The front shell of a delivery robot's column is a tall plastic moulding. Its upper fixing must set its height; the fixings below only hold it back and let it grow with warmth. Design the metal piece for the upper fixing.

Datum: midway between two steel tubes, on their front faces. The tubes are 20 mm wide and centred at x = ±45. The shell has two screw bosses at x = ±62 on the same level, and their ends stand 3 mm ahead of the tubes. They take 4.2 mm screws, driven from behind past the tubes, with washers 9 mm across.

Allow 50 N for the shell's weight and handling. Indoor air, 1,000 pieces a year.

The piece only has to bridge the two tubes and reach the screws, 7 mm beyond them on each side. A flat strip of S235, 138 × 24 mm, does that. It is laser cut and welded across the tubes' front faces.

Its thickness of 3 mm fills the distance to the bosses, so they seat on it without a spacer. With the holes at ±62 mm, a 9 mm washer clears the tube's side by 2.5 mm, and a straight screwdriver passes along the tube.

The holes are round and 4.8 mm wide, which leaves 0.3 mm round the screw. The shell therefore hangs from this level and can expand downward. Slots here would let it sink.

The model, in CadQuery:

```python
"""Top tab."""

import cadquery as cq

TAB_T = 3
TAB_H = 24
TAB_X = 62
TAB_HOLE = 4.8


result = (
    cq.Workplane("XY")
    .box(2 * TAB_X + 14, TAB_H, TAB_T, centered=(True, True, False))
    .edges("|Z")
    .fillet(3)
    .faces(">Z")
    .workplane()
    .pushPoints([(-TAB_X, 0), (TAB_X, 0)])
    .hole(TAB_HOLE)
)
```
